This part closes the pocket over a gripper's synchronising pinion and carries the pinion. Measure everything down from the body's top face.

The aluminium body has an M24 × 1 thread, 7 mm deep. In the pocket's floor is an 8 mm seat whose bottom lies at 16.2 mm. The pinion, with a bronze bush of 8 mm bore and 10 mm outside, occupies 5.95 to 11.95 mm and needs 0.05 mm of play. Its root circle is 18 mm, and its teeth need grease from the pocket. Under the pinion, from 12 mm to the pocket's floor at 15 mm, lies a steel thrust disc with an 8.2 mm hole above the seat.

If a jaw jams, both racks push the pinion the same way, 393 N each, centred at 9.15 mm. Nothing may stand above the top face, because workpieces pass there. The part must come out for service. We build 400 grippers a year, one piece in each.

Cover and journal are one piece, so a single thread places the pinion. I turn it from 303 stainless, with journal and thread in one chucking so that they run true to each other.

The journal is 7.97 mm thick. It ends 16.2 mm below the top and stands on the bottom of the seat. That sets the height: the piece is screwed down until it stops, and its top is then flush.

The jammed load is 786 N. Even if the seat gave no help, the journal would bend over 3.25 mm from the boss: 786 × 3.25 / 49.7 = 51 N/mm².

The threaded disc is 5.5 mm thick. A 12 mm boss stands 0.4 mm below it and meets the pinion only near the bore, which leaves the teeth free for grease. With nothing allowed above the top, two 3 mm holes, 13.6 mm apart and 3 mm deep, take a pin spanner.

The model, in CadQuery:

```python
"""Pinion cover. M24 x 1, with the pinion's journal; it is screwed down until the journal stands in its seat."""

import math
import cadquery as cq

DRILL_ANGLE = 140
EDGE = 0.3
FIT = 0.03  # comes off a shaft that runs in a reamed hole
HEIGHT = 51
SLOT_Z = 36
DISC_T = 3
PINION_W, PINION_PLAY = 6, 0.05
PINION_Z = SLOT_Z + DISC_T + PINION_PLAY
CAP_D, CAP_T, CAP_BOSS_D = 24, 5.5, 12
CAP_PINS = 13.6
JOURNAL_D, JOURNAL_SUNK = 8, 1.2
JOURNAL_Z, CAP_BOSS_Z = SLOT_Z - JOURNAL_SUNK, PINION_Z + PINION_W + PINION_PLAY


def pin_holes(circle, z, d, depth):
    """Two holes for a pin spanner."""
    hole = section([(0, z), (d, z), (d, z - depth), (0, z - depth - point_length(d))]).revolve(360, (0, 0), (0, 1))
    return hole.translate((-circle / 2, 0, 0)).union(hole.translate((circle / 2, 0, 0)))


def point_length(d):
    return d / 2 / math.tan(math.radians(DRILL_ANGLE / 2))


def section(points):
    """A half section of (diameter, z) points, to revolve about z."""
    return cq.Workplane("XZ").polyline([(d / 2, z) for d, z in points]).close()


def solid_section(outline):
    return section([(0, outline[0][1]), *outline, (0, outline[-1][1])])


CAP_OUTLINE = [(JOURNAL_D - FIT - 2 * EDGE, JOURNAL_Z - HEIGHT), (JOURNAL_D - FIT, JOURNAL_Z - HEIGHT + EDGE), (JOURNAL_D - FIT, CAP_BOSS_Z - HEIGHT), (CAP_BOSS_D, CAP_BOSS_Z - HEIGHT),
               (CAP_BOSS_D, -CAP_T), (CAP_D - 1.2, -CAP_T), (CAP_D, 0.6 - CAP_T), (CAP_D, -0.5), (CAP_D - 1, 0)]

cover = solid_section(CAP_OUTLINE).revolve(360, (0, 0), (0, 1))
cover = cover.cut(pin_holes(CAP_PINS, 0, 3, 3))

result = cover
```
